At two corners of a heatsink, this part keeps a loose nut captive and carries a latch wire; 60,000 are needed a year, beside copper at about 65 °C. The datum is the nut's axis on the base, with x outboard and y toward the middle. The nut has a collar 10 mm across and 1.4 mm high under an 8.4 mm body, must rise 5.6 mm and shift 0.3 mm, and is replaceable. The 1.5 mm wire turns about a lengthwise axis at x -7, 0.8 mm up. Its loop must rest at 52 and 77 degrees above outboard. The loop's rear leg stands at y 7; its front leg, at y -7, ends in a tip that points back to y -3, 3.2 mm from the axis and 25 degrees above the loop. They squeeze inward with 8 N. The base, 4.1 mm thick, has 2.2 mm holes at (5, -3.6) and (-4.6, 4.6), countersunk 3.8 mm below and widened to 2.6 mm in the upper 1.6 mm. Fins stand at x -11.5 and y 8.7; the base ends at x 10.2 and y -7.75, but at y -6.25 outboard of x 0.8. For the wire's way down, its top is notched from x -9.6 to -4.4, back to y -2.45.

Tab, snap finger, bearing and detent in one piece point to injection moulding, in flame-retardant glass-filled nylon, PA6-GF30.

The bore is 10.6 mm, which gives the collar its 0.3 mm of shift. A fixed tab lies 7.0 mm up, the collar's height plus its rise, and overlaps the collar by 0.55 mm. Opposite, a finger 0.85 mm thick has a barb that overlaps the collar by 0.4 mm, ramped both ways so that a worn nut can be levered out.

The wire's pivot lies in a 1.75 mm groove, open below for the mould and closed by the base. A slot takes the tip. The rear leg swings in a fan-shaped recess, whose walls are stops 25 degrees apart. A ridge with 36 degree flanks on the recess's floor holds the leg against either stop, using the wire's own squeeze.

Two 2 mm pins pass through the base and are heat staked into its countersinks, which needs no screws. They are moulded without their 3.8 mm heads, which would not pass the 2.2 mm holes. Instead, each has a straight end with a tip that runs 1.6 mm past the base's underside and tapers to 1.2 mm; this holds the 3.3 mm³ that the head needs beyond the pin itself. The bore's cut down the outer pin runs on through the tip, or the pin would lock under the bore's core; this takes only about 0.1 mm³ from it.

The part in CadQuery (millimetres):

```python
"""Right holder."""

from math import atan2, cos, degrees, radians, sin, tan
import cadquery as cq

SHEET = 0.8  # the base is two such sheets on a frame
FRAME_T = 2.5
COLLAR_D, COLLAR_H = 10, 1.4
THREAD_PITCH = 0.7
NUT_TURNS = 7  # until the collar seats; further turns draw the stud up against the socket's spring
NUT_SPARE = 0.7  # of float, after the thread has let go
WIRE_D = 1.5
PIVOT_X, PIVOT_Z, PIVOT_PLAY = -7, 0.8, 0.25
LOOP_REACH, LOOP_ANGLE, LOOP_FRONT, LOOP_REAR, LOOP_LEAN = 25, 52, -7, 7, 0.9
TIP_REACH, TIP_ANGLE, TIP_END = 3.2, 77, -3
SWING = 25  # from locked to unlocked
STOP_PLAY, WIRE_PLAY = 0.03, 0.4
PLATE_T, PLATE_OUT, PLATE_R, HOLDER_H, WALL, DRAFT = 1.8, 8.3, 2, 8, 1, 1
LOBE_IN, LOBE_FRONT, LOBE_CHAMFER = 3.4, -5.6, 2.4
BLOCK_IN, BLOCK_FRONT, BLOCK_CHAMFER = -9.6, -4, 1.2
PLATE_REAR, BLOCK_OUT, GROOVE_REAR = 7.6, 0.3, 4.6
POCKET_L, POCKET_Y, POCKET_FLOOR = 3.8, 1.2, 3
RECESS_Y, RECESS_BEND, RIDGE_REACH, RIDGE_SLOPE, RIDGE_R = 5.85, 1.8, 6.8, 36, 0.3  # the rear leg's recess and detent
PILLAR_IN, PILLAR_OUT, PILLAR_FRONT, PILLAR_REAR = -3.6, 1, -7.7, -3.3
GUARD_X, GUARD_W, GUARD_L, GUARD_H, BOSS_H, ROOT_R = 6.5, 2.2, 4, 5, 0.7, 0.3
BORE_D, BORE_DRAFT, TAB_D = 10.6, 0.5, 8.9
SILL_H, SHUT_OFF = 0.9, 3  # the mould parts at the sill, and where it steps up, the edges lean by this angle
FINGER_ANGLE, FINGER_W, FINGER_T, FINGER_H, BARB = 45, 3.5, 0.85, 8.6, 0.4
PINS, PIN_D, PIN_HOLE, HEAD_D = [(5, -3.6), (-4.6, 4.6)], 2, 2.2, 3.8
PIN_TIP = 1.2  # leads the pin into the base before it is staked
RIM_T = 2 * SHEET
GRIP = RIM_T + FRAME_T
NUT_FLOAT = NUT_TURNS * THREAD_PITCH + NUT_SPARE
TAB_Z = COLLAR_H + NUT_FLOAT
BARB_Z = TAB_Z + (BORE_D - COLLAR_D) / 2 + BARB
RING_R = BORE_D / 2 + WALL
BLOCK_FACE = cq.Plane(origin=(0, BLOCK_FRONT, 0), xDir=(1, 0, 0), normal=(0, 1, -tan(radians(SHUT_OFF))))
PLATE_IN = PINS[1][0] - PIN_HOLE / 2
HEAD_H = (HEAD_D - PIN_HOLE) / 2
# the tip holds what the staked head needs beyond the pin itself
TIP_H = (HEAD_H * (HEAD_D ** 2 + HEAD_D * PIN_HOLE + PIN_HOLE ** 2 - 3 * PIN_D ** 2)
         / (PIN_D ** 2 + PIN_D * PIN_TIP + PIN_TIP ** 2))


def polar(radius, angle):
    return cq.Vector(radius * cos(radians(angle)), radius * sin(radians(angle)), 0)


def bore_radius(z):
    return BORE_D / 2 - z * tan(radians(BORE_DRAFT))


def level(z, x=0, y=0):
    return cq.Workplane("XY", origin=(x, y, z))


def rounded_rect(length, width, radius):
    return cq.Sketch().rect(length, width).vertices().fillet(radius)


def wall_side():
    """The side of the holder on which block and pillar stand, up to their leaning ends."""
    return (
        level(0)
        .polyline([(PILLAR_OUT, -BORE_D), (PILLAR_OUT, PILLAR_REAR), (BLOCK_OUT, 0), (BLOCK_OUT, BORE_D),
                   (-BORE_D, BORE_D), (-BORE_D, -BORE_D)])
        .close()
        .extrude(HOLDER_H, taper=SHUT_OFF)
    )


def finger_room(reach, height):
    """A tapered block from the nut's axis out toward the snap finger."""
    return (
        level(0)
        .rect(reach, FINGER_W, centered=(False, True))
        .extrude(height, taper=SHUT_OFF)
        .rotate((0, 0, 0), (0, 0, 1), FINGER_ANGLE)
    )


def snap_finger():
    # Its barb is ramped both ways: with the wire locked, a worn nut is levered out over the pillar, and a new one tilted in
    bore, barb = BORE_D / 2, COLLAR_D / 2 - BARB
    return (
        cq.Workplane("XZ")
        .polyline([(bore, 0), (bore + FINGER_T, 0), (bore_radius(FINGER_H) + FINGER_T, FINGER_H), (bore, FINGER_H),
                   (barb, HOLDER_H), (barb, BARB_Z), (bore_radius(TAB_Z), TAB_Z)])
        .close()
        .extrude(FINGER_W, both=True)
        .rotate((0, 0, 0), (0, 0, 1), FINGER_ANGLE)
        .intersect(finger_room(BORE_D, FINGER_H))
    )


def bore_mouth():
    """Beside block and pillar, the bore opens upward from the sill."""
    return (
        level(SILL_H)
        .circle(bore_radius(SILL_H))
        .extrude(TAB_Z - SILL_H, taper=-DRAFT)
        .cut(wall_side())
    )


def holder_hollows():
    """The nut's bore, the room under the finger's barb and the pivot's groove, all open below."""
    groove = (
        cq.Workplane("XZ", origin=(PIVOT_X, GROOVE_REAR, 0))
        .slot2D(2 * PIVOT_Z + WIRE_D + PIVOT_PLAY, WIRE_D + PIVOT_PLAY, 90)
        .extrude(GROOVE_REAR - 2 * BLOCK_FRONT)
    )
    return (
        level(0)
        .circle(BORE_D / 2)
        .extrude(TAB_Z, taper=BORE_DRAFT)
        .union(finger_room(BORE_D / 2 + FINGER_T, BARB_Z))
        .union(groove)
    )


def leg_recess():
    # The rear leg swings in this fan: its walls are the two stops, and the ridge on its floor holds the leg against either
    ends = (LOOP_ANGLE, -90), (LOOP_ANGLE + SWING, 90)
    pivot, groove = cq.Vector(PIVOT_X, PIVOT_Z, 0), PIVOT_X + (WIRE_D + PIVOT_PLAY) / 2
    seat = (PIVOT_X, LOOP_REAR - LOOP_LEAN * RIDGE_REACH / LOOP_REACH, PIVOT_Z)
    base = cq.Plane(origin=(0, GROOVE_REAR, 0), xDir=(1, 0, 0), normal=(0, -1, 0))
    walls = [[pivot + polar(WIRE_D / 2 + STOP_PLAY, angle + side) + polar(r, angle) for r in (-WIRE_D, LOOP_REACH)]
             for angle, side in ends]
    recess = (
        cq.Workplane(base)
        .polyline([(p.x, p.y) for p in (*walls[0], *reversed(walls[1]))])
        .close()
        .extrude(GROOVE_REAR - PLATE_REAR)
        .union(
            cq.Workplane(base)
            .polyline([(groove, 0), (groove, WIRE_D), (PIVOT_X, 0)])
            .close()
            .extrude(GROOVE_REAR - PLATE_REAR)
        )
    )

    floor = (
        cq.Workplane(base)
        .moveTo(PIVOT_X, PIVOT_Z)
        .circle(RIDGE_REACH)
        .extrude(GROOVE_REAR - PLATE_REAR)
    )
    for angle, side in ends:
        lean = polar(tan(radians(RIDGE_SLOPE)), angle + side)
        floor = floor.cut(
            cq.Workplane(cq.Plane(origin=seat, xDir=(1, -lean.x, 0), normal=(lean.x, 1, lean.y)))
            .workplane(offset=-WIRE_D / 2)
            .rect(2 * LOOP_REACH, 2 * LOOP_REACH)
            .extrude(LOOP_REACH)
        )
    ridge = max(floor.edges("%LINE").vals(), key=lambda edge: edge.Length())
    floor = (
        floor.newObject([ridge])
        .fillet(RIDGE_R)
        .union(cq.Workplane(base).rect(LOOP_REACH, LOOP_REACH).extrude(GROOVE_REAR - RECESS_Y))
        # room for the leg's bend
        .cut(cq.Workplane("XZ", origin=seat).circle(RECESS_BEND).extrude(LOOP_REACH / 2, both=True))
    )
    return recess.cut(floor)


top, tip = (cq.Vector(PIVOT_X, PIVOT_Z, 0) + p for p in (polar(LOOP_REACH, LOOP_ANGLE), polar(TIP_REACH, TIP_ANGLE)))
room = WIRE_D / 2 + WIRE_PLAY

# block over the pivot, cored out from above
holder = (
    level(0, BLOCK_IN, BLOCK_FRONT)
    .rect(BLOCK_OUT - BLOCK_IN, PLATE_REAR - BLOCK_FRONT, centered=False)
    .extrude(HOLDER_H, taper=DRAFT)
    .cut(cq.Workplane(BLOCK_FACE).rect(4 * HOLDER_H, 4 * HOLDER_H).extrude(-HOLDER_H))
    .faces(">Z")
    .edges("<X or >Y")
    .chamfer(BLOCK_CHAMFER)
)
holder = holder.cut(
    level(POCKET_FLOOR, BLOCK_IN, POCKET_Y)
    .placeSketch(rounded_rect(2 * (-BLOCK_IN - RING_R), POCKET_L, WALL / 2))
    .extrude(HOLDER_H, taper=-DRAFT)
)
holder = holder.cut(level(TAB_Z).circle(bore_radius(TAB_Z)).extrude(HOLDER_H, taper=-DRAFT))

# gusset under the tip, from block to pillar
holder = holder.union(
    level(0)
    .polyline([(PLATE_IN, BLOCK_FRONT), (PILLAR_IN, PILLAR_FRONT), (0, 0)])
    .close()
    .extrude(tip.y - room, taper=DRAFT)
)

# front pillar, whose top is the fixed tab
holder = holder.union(
    level(0)
    .polyline([(PILLAR_IN, PILLAR_FRONT), (PILLAR_OUT, PILLAR_FRONT), (PILLAR_OUT, PILLAR_REAR), (tip.x, PILLAR_REAR),
               (PILLAR_IN, LOOP_FRONT + room)])
    .close()
    .extrude(HOLDER_H, taper=DRAFT)
)

# slot for the tip, which bears on its back wall
holder = holder.cut(
    level(tip.y - room, PIVOT_X, TIP_END - BORE_D / 2)
    .placeSketch(rounded_rect(2 * (tip.x - PIVOT_X + WIRE_D / 2 + PIVOT_PLAY), BORE_D, ROOT_R))
    .extrude(HOLDER_H, taper=-BORE_DRAFT)
)
holder = holder.cut(level(TAB_Z).circle(TAB_D / 2).extrude(HOLDER_H, taper=-DRAFT))

# the pillar slopes away under the front leg
leg = top - tip
holder = holder.cut(
    cq.Workplane(cq.Plane(origin=(tip.x, LOOP_FRONT + room, tip.y), xDir=(leg.x, 0, leg.y), normal=(0, -1, 0)))
    .center(0, -room)
    .rect(LOOP_REACH, HOLDER_H, centered=False)
    .extrude(2 * WIRE_D)
)
holder = holder.intersect(wall_side())

plate = (
    level(0)
    .moveTo(PLATE_IN, 0)
    .lineTo(LOBE_IN, 0)
    .lineTo(LOBE_IN, LOBE_FRONT)
    .lineTo(PLATE_OUT - LOBE_CHAMFER, LOBE_FRONT)
    .lineTo(PLATE_OUT, LOBE_FRONT + LOBE_CHAMFER)
    .lineTo(PLATE_OUT, PLATE_REAR - PLATE_R)
    .tangentArcPoint((PLATE_OUT - PLATE_R, PLATE_REAR), relative=False)
    .lineTo(PLATE_IN, PLATE_REAR)
    .close()
    .extrude(PLATE_T, taper=DRAFT)
)
holder = holder.union(plate)

# low sill in front of the collar, from pillar to plate
sill_end = degrees(atan2(PINS[0][1], PINS[0][0]))
sill_mid, sill_out = polar(RING_R, (sill_end - 90) / 2), polar(RING_R, sill_end)
holder = holder.union(
    level(0)
    .lineTo(0, -RING_R)
    .threePointArc((sill_mid.x, sill_mid.y), (sill_out.x, sill_out.y))
    .close()
    .extrude(SILL_H, taper=DRAFT)
)

# low guard on the outer side
holder = holder.union(level(0, GUARD_X).slot2D(GUARD_L, GUARD_W, 90).extrude(GUARD_H, taper=DRAFT))
holder = holder.union(level(PLATE_T, *PINS[0]).circle(PIN_D / 2).extrude(BOSS_H))

deck, floor = (
    holder.faces("|Z").filter(lambda face: abs(face.Center().z - z) < 0.01) for z in (PLATE_T, POCKET_FLOOR)
)
roots = [edge for face in deck.vals() for root in face.innerWires() for edge in root.Edges()]
holder = holder.newObject(roots + floor.edges("not <X").vals()).fillet(ROOT_R)

# a well in the plate lengthens the finger
holder = holder.cut(
    level(SILL_H, (RING_R + FINGER_T) / 2)
    .placeSketch(rounded_rect(RING_R + FINGER_T, FINGER_W + 2 * WALL, WALL))
    .extrude(PLATE_T, taper=-DRAFT)
    .rotate((0, 0, 0), (0, 0, 1), FINGER_ANGLE)
)
holder = holder.cut(bore_mouth()).cut(holder_hollows()).cut(leg_recess())
holder = holder.union(snap_finger())
finger_root = polar(BORE_D / 2 + FINGER_T, FINGER_ANGLE) + cq.Vector(0, 0, SILL_H)
holder = holder.edges(cq.selectors.NearestToPointSelector(finger_root.toTuple())).fillet(ROOT_R)

# pins, with the tapered tips that are staked into heads
holder = holder.union(level(-GRIP).pushPoints(PINS).circle(PIN_D / 2).extrude(GRIP))
tip_taper = degrees(atan2((PIN_D - PIN_TIP) / 2, TIP_H))
holder = holder.union(level(-GRIP - TIP_H).pushPoints(PINS).circle(PIN_TIP / 2).extrude(TIP_H, taper=-tip_taper))

depth = GRIP + TIP_H  # the bore's core runs on down the outer pin, which would lock under it
holder = holder.cut(level(-depth).circle(bore_radius(-depth)).extrude(depth, taper=BORE_DRAFT))

result = holder
```
